- This layer closes the channels of a clear flow-cell plate and forms the chamber over a printed sensor strip.
- Datum: chamber axis, z = 0 on the glass that the plate lands on.
- Above: an acrylic layer, 61 x 25 mm with 1 mm corners. Its ears have 5 mm radius about (±15, ±10), blended at 2 mm, with 3.4 mm notches about (±15, ±15.5). It is joined face to face, and its channels end at x = ±3.5.
- Below: the strip lies on the glass along y. Its head is 14 mm wide, 0.3 mm thick (0.25 to 0.35), with electrodes inside an 8.8 mm circle. Users line it up by eye.
- Seal: silicone O-ring 8.5 x 1.5 mm, to be squeezed 20 to 25% on a nominal strip. It should lift away with the plate.
- Load: 40 N down at each ear, from a thumb nut on the 3 mm stud that stands in its notch. None may reach the strip. The glass spans y = ±12.5 and x = -30.5 to 44.5. The metal round the glass is level with z = 0 and must not be touched; it starts 0.65 mm beyond the glass's sides and 0.5 mm beyond its end at x = -30.5.
- Liquid over the electrodes: under 20 microlitres, at 1 bar, free of glue and metal.
- Top face at most 4 mm above the glass. 200 a year.

Two things must not depend on the user: the ring's squeeze and the liquid's depth. Both are therefore cut as depths from the face that lands on the glass, in one milling set-up.

Cast acrylic is clear for lining up the strip, and it heat-bonds to the layer above without glue. The sheet is 2.5 mm thick and is bonded while still flat.

A recess 19 mm wide and 0.8 mm deep runs right across, clearing the strip by 2.5 mm a side. The ears are cut back by the same 0.8 mm, so only the glass takes the clamp load.

The 8.8 mm roof is 0.5 mm up, which leaves 0.2 mm of liquid, or 12 microlitres; the thinnest strip makes it 15. The ring's groove runs from 8.8 to 12.7 mm and is 1.45 mm deep. The ring is stretched 3.5% round the roof, so it stays with the plate and its cord thins to about 1.47 mm. Over a 0.3 mm strip it has 1.15 mm, a squeeze of 22%. A rim 15.5 mm across backs it, 0.2 mm clear of the strip. Two 0.8 mm holes let the liquid in and out.

CAD program (build123d, mm):

```python
"""Channel floor. It lands on the glass beside the strip, which sets the squeeze and keeps the nuts' load off the strip; the ears stay clear of the metal."""

from build123d import *

STUD_DX, STUD_DY = 30, 31
STRIP_T = 0.3
PLATE_L = 61
PLATE_W = 25
PLATE_R = 1
FLOOR_T = 2.5
VIA_DX = 7
BORE_D = 0.8
EAR_R, EAR_H, EAR_BLEND, NOTCH_D = 5, 2.5, 2, 3.4  # an ear under each thumb nut, notched for the stud
RECESS_W, RECESS_DEPTH = 19, 0.8  # clears the strip by 2.5 a side, and runs right across
CHAMBER_D, RIM_D = 8.8, 15.5
CHAMBER_H = 0.2
GASKET_CORD = 1.5
SQUEEZE = 0.35
SEAT_D = 12.7  # the ring is stretched round the roof, lifts with it and keeps the groove dry; this wall backs it
ROOF_DEPTH, SEAT_DEPTH = STRIP_T + CHAMBER_H, STRIP_T + GASKET_CORD - SQUEEZE
UP = (Align.CENTER, Align.CENTER, Align.MIN)


def manifold_outline():
    with BuildSketch() as outline:
        RectangleRounded(PLATE_L, PLATE_W, PLATE_R)
        with GridLocations(STUD_DX, PLATE_W + 2 * (EAR_H - EAR_R), 2, 2):
            Circle(EAR_R)
        fillet(outline.vertices().filter_by(lambda root: abs(root.X) < STUD_DX / 2 + EAR_R), EAR_BLEND)
    return outline.sketch


with BuildPart() as floor:
    extrude(manifold_outline(), FLOOR_T)
    with GridLocations(STUD_DX, STUD_DY, 2, 2):
        Hole(NOTCH_D / 2)
    with BuildSketch():
        Rectangle(PLATE_L, STUD_DY)
        Rectangle(PLATE_L, PLATE_W, mode=Mode.SUBTRACT)
        Rectangle(RECESS_W, PLATE_W)
        Circle(RIM_D / 2, mode=Mode.SUBTRACT)
    extrude(amount=RECESS_DEPTH, mode=Mode.SUBTRACT)
    Cylinder(RIM_D / 2, ROOF_DEPTH, align=UP, mode=Mode.SUBTRACT)
    with BuildSketch():
        Circle(SEAT_D / 2)
        Circle(CHAMBER_D / 2, mode=Mode.SUBTRACT)
    extrude(amount=SEAT_DEPTH, mode=Mode.SUBTRACT)
    with GridLocations(VIA_DX, 0, 2, 1):
        Hole(BORE_D / 2)

result = floor.part
```
